This part closes the rod end of an air cylinder and carries the rod's bush, its wiper and the return spring. Depths are from the body's front face, which nothing may pass.

- Body: 77.2 mm mouth to 11.55, then a 72 mm land to 13.35.
- Circlip in front, inner face at 8, lugs reaching in to 62.6 mm diameter.
- O-ring 74 x 1.5 seals in the mouth.
- Rod 20 mm. Bush 23.1 mm outside, 10 long, with a 23.6 mm barb 1.8 long at its front end.
- Wiper heel 26 mm outside and 3 wide, with a 23 mm collar in front.
- Spring 41.2 mm outside, 36 inside, front end at 4.
- The piston's cushion, 46 to 62 mm diameter, lands at 14 with up to 5 kN. Inside 42.5 mm diameter there is room back to 21.5.
- Keep it light. Our lathes have no face-grooving tool. 3,000 a year, damp air.

Round and light points to turned 6061, anodised. Pilot, O-ring step and bush seat come from one chucking, so the rod runs true to the body.

The pilot is 71.9 mm in the 72 mm land. A 74.7 mm step squeezes the O-ring by a sixth: 1.25 mm of room for a 1.5 mm cord. From the circlip face to the cushion's landing face the metal is 6 mm thick, and the 5 kN passes through it.

The spring needs a deep channel, which the lathes can't cut, so it is milled. At 5.25 mm wide it takes a 5 mm cutter, and a 3.5 mm floor remains in front.

Inside it stands a 32 mm hub, 2 mm clear of the spring and 3 mm thick round the wiper's groove. The hub runs 2 mm past the landing face to hold the full length of the bush. A 1 mm web between bush and wiper is the bush's stop. The front boss, 56.4 mm, clears the circlip's lugs.

The model, in OpenSCAD:

```openscad
// Front cap. Boss face on z = 0, 0.5 mm behind the body's front face; +Z points to the front.
//
// A size that ends in _AT is a depth behind the body's front face.

$fn = 192;

LEAD = 0.5;  // lead-in chamfer
BREAK = 0.3;  // broken edge
CLIP_T = 2.5;
MOUTH_D = 77.2;
FRONT_CLIP_AT = 5.5;
BOSS_D = 56.4;
BOSS_EDGE_R = 2;
BOSS_ROOT_R = 1;
BOSS_SUNK = 0.5;
FLANGE_AT = FRONT_CLIP_AT + CLIP_T;
FLANGE_T = 1.5;
FLANGE_PLAY = 0.2;
STEP_D = 74.7;
STEP_L = 1.9;
LAND_D = 72;
PILOT_PLAY = 0.1;
STEP_AT = FLANGE_AT + FLANGE_T;
PILOT_AT = STEP_AT + STEP_L;
CAP_END_AT = 14;
HUB_END_AT = 16;  // the hub enters the piston's recess at full stroke
CAP_L = HUB_END_AT - BOSS_SUNK;
HUB_D = 32;
SPRING_SEAT_D = 42.5;  // spring channel; 3 of wall is left round the wiper's groove
CAP_FLOOR = 3.5;
WIPER_MOUTH_D = 23;
WIPER_GROOVE_D = 26;
WIPER_GROOVE_IN = 1.5;
WIPER_GROOVE_W = 3;
WEB_D = 21;  // between wiper and bush
BUSH_D = 23;
BUSH_L = 10;
BARB_GROOVE_D = 24;
BARB_GROOVE_W = 2;

flange = BOSS_SUNK - FLANGE_AT;
step = BOSS_SUNK - STEP_AT;
shoulder = BOSS_SUNK - PILOT_AT;
back = BOSS_SUNK - CAP_END_AT;
rim = (MOUTH_D - FLANGE_PLAY) / 2;
pilot = (LAND_D - PILOT_PLAY) / 2;
groove_end = -WIPER_GROOVE_IN - WIPER_GROOVE_W;
bush_end = BUSH_L - CAP_L;

// Points of an arc from angle a0 to a1.
function arc(centre, r, a0, a1, steps = 24) =
    [for (i = [0:steps]) let (a = a0 + (a1 - a0) * i / steps) centre + r * [cos(a), sin(a)]];

// Half section through the Z axis, from (radius, z) corners.
rotate_extrude()
    polygon(concat(
        // boss
        [[WIPER_MOUTH_D / 2 + LEAD, 0]],
        arc([BOSS_D / 2 - BOSS_EDGE_R, -BOSS_EDGE_R], BOSS_EDGE_R, 90, 0),
        arc([BOSS_D / 2 + BOSS_ROOT_R, flange + BOSS_ROOT_R], BOSS_ROOT_R, 180, 270),
        [
            // flange, step and pilot
            [rim, flange],
            [rim, step],
            [STEP_D / 2, step],
            [STEP_D / 2, shoulder + BREAK],
            [STEP_D / 2 - BREAK, shoulder],
            [pilot, shoulder],
            [pilot, back + LEAD],
            [pilot - LEAD, back],
            // spring channel
            [SPRING_SEAT_D / 2 + LEAD, back],
            [SPRING_SEAT_D / 2, back + LEAD],
            [SPRING_SEAT_D / 2, -CAP_FLOOR],
            [HUB_D / 2, -CAP_FLOOR],
            // hub
            [HUB_D / 2, -CAP_L + LEAD],
            [HUB_D / 2 - LEAD, -CAP_L],
            // bush seat and barb groove
            [BUSH_D / 2 + LEAD, -CAP_L],
            [BUSH_D / 2, -CAP_L + LEAD],
            [BUSH_D / 2, bush_end - BARB_GROOVE_W],
            [BARB_GROOVE_D / 2, bush_end - BARB_GROOVE_W],
            [BARB_GROOVE_D / 2, bush_end],
            // web
            [WEB_D / 2, bush_end],
            [WEB_D / 2, groove_end],
            // wiper groove and mouth
            [WIPER_GROOVE_D / 2, groove_end],
            [WIPER_GROOVE_D / 2, -WIPER_GROOVE_IN],
            [WIPER_MOUTH_D / 2, -WIPER_GROOVE_IN],
            [WIPER_MOUTH_D / 2, -LEAD]
        ]
    ));
```
